The turret joins a robot's slewing ring to its swinging lower arm. Datum: slewing axis at the ring's top face.

- Ring: 614 mm outside, twenty M12 threads on 584 mm.
- Gear housing 2.5 mm below, with shims between: twelve M10 threads on 442 mm. Its motor, 150 mm square at x = −114, rises to 133 mm.
- Arm axis: 350 mm up, along y. Arm hub 248 mm wide, radius 145 mm, swing ±76°.
- At y = −153: reducer, pilot 182 mm, twelve M10 screws on 220 mm.
- At y = +153: pivot, 109.6 mm, six M8 screws on 138 mm.
- At y = ±227: covers, radius 148 mm about the arm axis; one carries a belt motor 203 mm below it.
- Stop rails 40 × 228 mm at x = ±236, 260 mm up, each on two M6 screws at x = ±241.
- Zero pins, 8 mm: into the ring on 504 mm, and into the arm hub 105 mm from its axis. Two M8 × 1 grease nipples over the ring's grease ways, on 584 mm.
- Also fixed to it: position switch (two M5), hose bracket (two M8), plate over a corner opening (four M5), two M25 cable glands, cable clip (M5), earth screw (M6).
- About the arm axis: 1,010 N m steady, 2,500 N m peak.
- Two crane points for the 400 kg robot.
- Dusty workshop; 300 a year.

The arm needs support on both sides, with a motor standing beneath it. That calls for a hollow fork on a disc. At 300 a year it is sand cast in A356, with a core for the gap and both cheeks.

The cheeks stand 258 mm apart, which leaves 5 mm each side of the hub. Their inner walls are 11 mm, thickened to 24 mm at the reducer and pivot so that the threads have full depth. The outer walls end in flat pads for the covers, with openings behind them for belt and cables.

Front and rear bridges tie the cheeks together and carry the stop rails. An opening in the disc lets the motor through, and a window in one end wall gives access to it.

The disc has a 2 mm recess, 614.25 mm across, to centre it on the ring. Rising ribs inside the cheeks feed the heavy reducer and pivot bosses from the crown during casting. Two M12 threads in the crown take eye bolts.

The part in CadQuery (millimetres):

```python
"""Turret. z counts from the floor: the slewing ring's top face is at z = 390. Axis 1 is the slewing axis, axis 2 the arm's."""

import math
import cadquery as cq


class Holes:
    def __init__(self, face, at, d, depth, tap=0, sink=None, pitch=None):
        self.face, self.at, self.d, self.depth = face, at, d, depth
        self.tap, self.sink, self.pitch = tap, sink, pitch


class Bore:
    def __init__(self, face, steps):
        self.face, self.steps = face, steps


def up(z, x=0, y=0):
    return cq.Plane((x, y, z), (1, 0, 0), (0, 0, 1))


def down(z, x=0, y=0):
    return cq.Plane((x, y, z), (1, 0, 0), (0, 0, -1))


def near(y, x=0, z=0):
    """A face on the motor side, y from the robot's middle plane."""
    return cq.Plane((x, -y, z), (1, 0, 0), (0, -1, 0))


def far(y, x=0, z=0):
    """A face on the cable side."""
    return cq.Plane((x, y, z), (-1, 0, 0), (0, 1, 0))


def back(x, y=0, z=0):
    return cq.Plane((x, y, z), (0, 1, 0), (1, 0, 0))


def front(x, y=0, z=0):
    return cq.Plane((x, y, z), (0, -1, 0), (-1, 0, 0))


def polar(d, angles):
    return tuple((d / 2 * math.cos(math.radians(a)), d / 2 * math.sin(math.radians(a))) for a in angles)


def circle(d, count, start=0):
    return polar(d, [start + 360 * k / count for k in range(count)])


def paired(*points):
    """Each point and its mirror image across the face's y axis."""
    return tuple((side * x, y) for x, y in points for side in (-1, 1))


CENTRE = ((0, 0),)
STOCK = 3
LEAD_IN = 0.5
EDGE_BREAK = 0.5
DRAFT = 1
SPIGOT_PLAY = 0.25
PITCH = {3: 0.5, 4: 0.7, 5: 0.8, 6: 1, 8: 1.25, 10: 1.5, 12: 1.75, 16: 2}
GLAND_D = 25
ARM_PIN = 8
SHOULDER_Z = 740
A2_CASE_D = 182
A2_CASE_HOLES = Holes(up(79), circle(220, 12, 15), 11, 20)
SLEW_D = 614
SLEW_Z = 334
SLEW_HIGH = 56
DISC_AT = polar(584, [k + a for k in (90, 270) for a in (-21, -13, -4, 4, 13, 21)] + [k + a for k in (0, 180) for a in (-20, -7, 7, 20)])
SLEW_GREASE = Holes(up(SLEW_HIGH), circle(584, 2), 4, SLEW_HIGH / 2 + 2)
SLEW_MASTER = Holes(up(SLEW_HIGH - 1), polar(504, (101,)), ARM_PIN, 12)
TURRET_Z = SLEW_Z + SLEW_HIGH
SHIM_T = 2.5
POT_Z1 = TURRET_Z - SHIM_T
POT_TAPS = Holes(up(POT_Z1), polar(442, [k + a for k in (0, 180) for a in (-27, -20, -13, 13, 20, 27)]), 10, 24.5, 22)
DISC_R, DISC_Z0, DISC_Z1 = 326, TURRET_Z - 2, 408
TURRET_X, TURRET_Y, CORNER_X, CORNER_Y, TURRET_WALL = 256, 225, 194, 146, 11
GABLE_Z, GABLE_SLOPE, GABLE_R = 928, 0.64, 110
GAP_Y, CHEEK_Y, PAD_Y = 129, 153, 227
FEED_RIB, FEED_RIB_Z = (70, 70), 875  # in each cheek: feeds the boss of axis 2 from the riser on the crown
BRIDGE_Z, BRIDGE_T, WINDOW_WIDE, WINDOW_Z = 650, 22, 216, (424, 622)
COVER_R = 148
COVER_DROP = 320
PAD_RUN_OUT = ((PAD_Y + 6, 429), (PAD_Y - 15, 394), (PAD_Y + 6, 394))  # (y, z): a cover's pad slopes away at its foot, so the cutter leaves no square step
DISC_SEAT = Bore(down(DISC_Z0), ((SLEW_D + SPIGOT_PLAY, 2),))
DISC_HOLES = Holes(up(DISC_Z1 + 1), DISC_AT, 13.5, DISC_Z1 + 1 - TURRET_Z, sink=(20, 9))
FLOOR_HOLES = Holes(up(DISC_Z1 + 1), POT_TAPS.at, 11, DISC_Z1 + 1 - TURRET_Z, sink=(20, 6))
DISC_NIPPLES = Holes(up(DISC_Z1), SLEW_GREASE.at, 8, DISC_Z1 - TURRET_Z, DISC_Z1 - TURRET_Z, pitch=1)
DISC_MASTER = Holes(up(DISC_Z1), SLEW_MASTER.at, ARM_PIN, DISC_Z1 - TURRET_Z)
CHEEK_VENTS = Holes(near(GAP_Y + TURRET_WALL), paired((55, 462), (55, 545), (20, 462), (20, 545)), 6.6, TURRET_WALL)
A2_BORE = Bore(near(CHEEK_Y + STOCK, 0, SHOULDER_Z), ((248, STOCK), (A2_CASE_D, CHEEK_Y + STOCK - GAP_Y)))
A2_TAPS = Holes(near(CHEEK_Y, 0, SHOULDER_Z), A2_CASE_HOLES.at, 10, CHEEK_Y - GAP_Y, CHEEK_Y - GAP_Y)
A2_PIVOT_BORE = Bore(far(CHEEK_Y + STOCK, 0, SHOULDER_Z), ((248, STOCK), (110, CHEEK_Y + STOCK - GAP_Y)))
A2_PIVOT_HOLES = Holes(up(64), circle(138, 6), 9, 10)
A2_PIVOT_TAPS = Holes(far(CHEEK_Y, 0, SHOULDER_Z), A2_PIVOT_HOLES.at, 8, CHEEK_Y - GAP_Y, CHEEK_Y - GAP_Y)
CHEEK_MASTER = Holes(A2_PIVOT_TAPS.face, ((105, 0),), ARM_PIN, CHEEK_Y - GAP_Y)
CHEEK_CLIP = Holes(far(CHEEK_Y + 24, -20, 590), CENTRE, 5, 16, 12, (16, 2))
CHEEK_EARTH = Holes(far(CHEEK_Y + 24, 75, 590), CENTRE, 6, 20, 16, (26, 2))
COVER_AT = polar(274, (60, 120)) + paired((137, -20), (137, -172))
COVER_TAPS = [Holes(side(PAD_Y, 0, SHOULDER_Z), COVER_AT, 8, 30, 30) for side in (near, far)]
EYE_Z = 908
EYE_TAPS = Holes(up(EYE_Z), ((0, -175), (0, 175)), 12, 28, 28)
CHEEK_GLANDS = Holes(near(TURRET_Y - 2, 169), ((0, 701), (0, 659)), GLAND_D, 19, 19, (33, 5), 1.5)
GROMMET_FACE, GROMMET_HOLE = near(GAP_Y, 170, 500), 30  # takes a slit grommet, which lets cables into the belt's cheek and keeps fingers out
BUFFER_PAD = (50, 230)
BUFFER_FOOT = 8
BUFFER_HOLES = Holes(up(BUFFER_FOOT), ((0, -45), (0, 45)), 6.6, BUFFER_FOOT)
BUFFER_TAPS = [Holes(up(BRIDGE_Z, side * (TURRET_X - 15)), BUFFER_HOLES.at, 6, 19, 15) for side in (-1, 1)]
BRACKET_Y = -140
BRACKET_Z = 484
BRACKET_HIGH = 96
BRACKET_T = 4
BRACKET_HOLES = Holes(up(BRACKET_T, 50), ((0, -28), (0, 28)), 9, BRACKET_T)
BRACKET_TAPS = Holes(back(TURRET_X, BRACKET_Y + BRACKET_HOLES.face.origin.x, BRACKET_Z), BRACKET_HOLES.at, 8, 18, 14)
CORNER_FACE = cq.Plane((-(TURRET_X + CORNER_X) / 2, -(TURRET_Y + CORNER_Y) / 2, DISC_Z1), (TURRET_X - CORNER_X, CORNER_Y - TURRET_Y, 0), (CORNER_Y - TURRET_Y, CORNER_X - TURRET_X, 0))
CORNER_PLATE_SIZE = (80, 216)
CORNER_TAPS = Holes(cq.Plane(cq.Location(CORNER_FACE) * cq.Location((0, 0, 0), (1, 0, 0), -DRAFT) * cq.Location((0, 124, 1))), paired((30, 98), (30, -98)), 5, 14, 14)
GABLE_ANGLE = math.degrees(math.atan(GABLE_SLOPE))
SWITCH_SIZE = (100, 30, 24)
SWITCH_TAPS = Holes(cq.Plane(cq.Location((0, -150, GABLE_Z)) * cq.Location((0, 0, 0), (0, 1, 0), GABLE_ANGLE) * cq.Location((112, 0, 1))), paired((35, 0)), 5, 12, 9)
SWITCH_WAY = Holes(SWITCH_TAPS.face, ((0, -4),), 13, 15)  # takes the plug of the switch


def oblong(face, wide, high, radius, amount):
    """A block on a face, its corners rounded."""
    return cq.Workplane(face).placeSketch(cq.Sketch().rect(wide, high).vertices().fillet(radius)).extrude(amount)


def arch(face, radius, drop, foot, corner, amount):
    """A round head about the face's origin, with straight flanks down to a foot of half width foot."""
    angle = math.acos(radius / math.hypot(foot, drop)) - math.atan2(drop, foot)
    x, y = radius * math.cos(angle), radius * math.sin(angle)
    return (
        cq.Workplane(face)
        .moveTo(-x, y)
        .lineTo(-foot, -drop)
        .lineTo(foot, -drop)
        .lineTo(x, y)
        .threePointArc((0, radius), (-x, y))
        .close()
        .extrude(amount)
        .edges("|Y and <Z")
        .fillet(corner)
    )


def spin(points, face=up(0)):
    """Revolves a half section (radius, height) about the face's z axis."""
    section = cq.Plane(face.origin, face.xDir, -face.yDir)
    return cq.Workplane(section).polyline(points).close().revolve(360, (0, 0, 0), (0, 1, 0))


def bore(b):
    """A stepped bore, each step with its lead-in."""
    points, top = [(0, 0)], 0
    for d, depth in b.steps:
        points += [(d / 2 + LEAD_IN, -top), (d / 2, -top - LEAD_IN), (d / 2, -depth)]
        top = depth
    return spin(points + [(0, -top)], b.face)


def core(b):
    """The same bore as it is cast, with stock on walls and shoulders."""
    points, top = [(0, 2 * STOCK)], -2 * STOCK
    for d, depth in b.steps:
        floor = depth + (STOCK + 1 if (d, depth) == b.steps[-1] else -STOCK)
        if floor > 0:
            points += [(d / 2 - STOCK, -top), (d / 2 - STOCK, -floor)]
            top = floor
    return spin(points + [(0, -top)], b.face)


def drill(part, *patterns):
    """Clearance holes, counterbores, and threads at their major diameter over the tap drill."""
    cutters = []
    for h in patterns:
        steps = [h.sink] * bool(h.sink) + [(h.d, h.tap or h.depth)]
        if 0 < h.tap < h.depth:
            steps.append((h.d - (h.pitch or PITCH[h.d]), h.depth))
        tops = [0] + [depth for _, depth in steps]
        hole = spin([(0, 0), *[p for (d, depth), top in zip(steps, tops) for p in ((d / 2, -top), (d / 2, -depth))], (0, -h.depth)]).val()
        cutters += [hole.moved(cq.Location(h.face) * cq.Location((x, y, 0))) for x, y in h.at]
    return part.cut(part.newObject(cutters))


def stock_on(face, wide=1000, high=1000):
    """The stock to take off a cast face."""
    return oblong(face, wide, high, 1, STOCK + 1)


def turret_block(wall, side_wall, z0, crown):
    """The eight-sided, gabled body; with a wall, the room inside it."""
    x, y, cx, cy = TURRET_X - wall, TURRET_Y - side_wall, CORNER_X - wall * 0.3, CORNER_Y - wall * 0.4
    apex = GABLE_Z - wall * 1.2
    points = [(x, -cy), (x, cy), (cx, y), (-cx, y), (-x, cy), (-x, -cy), (-cx, -y), (cx, -y)]
    outline = cq.Sketch().polygon([*points, points[0]]).vertices().fillet(22)
    gable = (
        cq.Workplane("XZ", origin=(0, 300, 0))
        .polyline([(-300, z0), (300, z0), (300, apex - 300 * GABLE_SLOPE), (0, apex), (-300, apex - 300 * GABLE_SLOPE)])
        .close()
        .extrude(600)
        .edges(">Z")
        .fillet(crown)
    )
    return (
        cq.Workplane(up(z0))
        .placeSketch(outline)
        .extrude(GABLE_Z - z0, taper=DRAFT)
        .intersect(gable)
        .edges()
        .filter(lambda e: e.BoundingBox().zmin > BRIDGE_Z)
        .fillet(6)
    )


def turret_outside():
    disc = spin([(0, DISC_Z0 - STOCK), (DISC_R, DISC_Z0 - STOCK), (DISC_R - 1, DISC_Z1), (0, DISC_Z1)]).edges(">Z").fillet(5)
    return (
        disc.union(turret_block(0, 0, DISC_Z1, GABLE_R))
        .edges()
        .filter(lambda e: abs(e.Center().z - DISC_Z1) < 0.01 and e.Length() < 500)
        .fillet(5)
    )


def cheek_rooms():
    inner = GAP_Y + TURRET_WALL
    cheeks = turret_block(TURRET_WALL, 13, DISC_Z1, GABLE_R + 60).cut(cq.Workplane().box(600, 2 * inner, 2000))
    for side in (near, far):
        boss = [(0, -1), (136, -1), (123, CHEEK_Y + STOCK - inner), (0, CHEEK_Y + STOCK - inner)]
        cheeks = cheeks.cut(spin(boss, side(inner, 0, SHOULDER_Z)))
        cheeks = cheeks.cut(oblong(side(CHEEK_Y + STOCK, 0, FEED_RIB_Z), *FEED_RIB, 6, GAP_Y - CHEEK_Y))
    for h in (CHEEK_CLIP, CHEEK_EARTH):
        cheeks = cheeks.cut(cq.Workplane(h.face).workplane(offset=-38).circle(13).extrude(38, taper=8))
    return cheeks


def cast_turret():
    turret = turret_outside()
    for side, way in ((near, -1), (far, 1)):
        pad = arch(side(PAD_Y + STOCK, 0, SHOULDER_Z), COVER_R, SHOULDER_Z - DISC_Z1 + 10, COVER_R, 4, -22)
        run_out = (
            cq.Workplane("YZ", origin=(-TURRET_X, 0, 0))
            .polyline([(way * y, z) for y, z in PAD_RUN_OUT])
            .close()
            .extrude(2 * TURRET_X)
        )
        turret = turret.union(pad.cut(run_out))
    turret = (
        turret
        .union(cq.Workplane(up(EYE_Z - 20)).pushPoints(EYE_TAPS.at).circle(19).extrude(20 + STOCK, taper=5))
        .union(oblong(BRACKET_TAPS.face, 104, BRACKET_HIGH + 4, 6, -9))
        .union(oblong(CORNER_TAPS.face, *CORNER_PLATE_SIZE, 6, -4))
        .cut(cheek_rooms())
        .union(oblong(SWITCH_TAPS.face, SWITCH_SIZE[0], 24, 4, -SWITCH_WAY.depth))
        .cut(oblong(CORNER_TAPS.face, 46, 170, 16, -16))
    )
    # The gap for the lower arm, the room under it, and the front window
    room = oblong(up(DISC_Z1), 2 * (TURRET_X - 4 - BRIDGE_T), 2 * GAP_Y, 8, BRIDGE_Z + 30 - DISC_Z1).faces("|Z").edges().fillet(4)
    turret = (
        turret
        .cut(room)
        .cut(oblong(back(-300, 0, BRIDGE_Z + STOCK + 200), 2 * GAP_Y, 400, 6, 600))
        .cut(oblong(front(-200, 0, sum(WINDOW_Z) / 2), WINDOW_WIDE, WINDOW_Z[1] - WINDOW_Z[0], 24, 100))
    )
    # Openings for the motor of axis 1, the belt drive and the cables
    floor = cq.Workplane(up(DISC_Z0 - 10)).circle(204).extrude(40)
    turret = turret.cut(floor.intersect(cq.Workplane(up(DISC_Z0 - 10)).rect(500, 240).extrude(40)))
    for side in (near, far):
        turret = turret.cut(arch(side(PAD_Y + 10, 0, SHOULDER_Z), 126, COVER_DROP - 28, 120, 20, -45))
    return (
        turret
        .cut(oblong(far(GAP_Y - 5, 0, 500), 150, 130, 30, 22))
        .cut(cq.Workplane(GROMMET_FACE).workplane(offset=-5).circle(GROMMET_HOLE / 2).extrude(22))
        .cut(core(A2_BORE))
        .cut(core(A2_PIVOT_BORE))
    )


turret = (
    cast_turret()
    .cut(stock_on(down(DISC_Z0)))
    .faces("<Z")
    .edges(cq.selectors.RadiusNthSelector(-1))
    .chamfer(EDGE_BREAK)
    .cut(stock_on(up(EYE_Z)))
)
for side in (near, far):
    turret = turret.cut(stock_on(side(PAD_Y, 0, SHOULDER_Z), 320, 2 * COVER_DROP + 4))
for taps in BUFFER_TAPS:
    turret = turret.cut(stock_on(taps.face, *BUFFER_PAD))
for b in (DISC_SEAT, A2_BORE, A2_PIVOT_BORE):
    turret = turret.cut(bore(b))
turret = drill(turret, DISC_HOLES, FLOOR_HOLES, DISC_NIPPLES, DISC_MASTER, CHEEK_VENTS, A2_TAPS, A2_PIVOT_TAPS, CHEEK_MASTER, CHEEK_CLIP, CHEEK_EARTH,
               *COVER_TAPS, EYE_TAPS, CHEEK_GLANDS, *BUFFER_TAPS, BRACKET_TAPS, CORNER_TAPS, SWITCH_TAPS, SWITCH_WAY)

result = turret
```
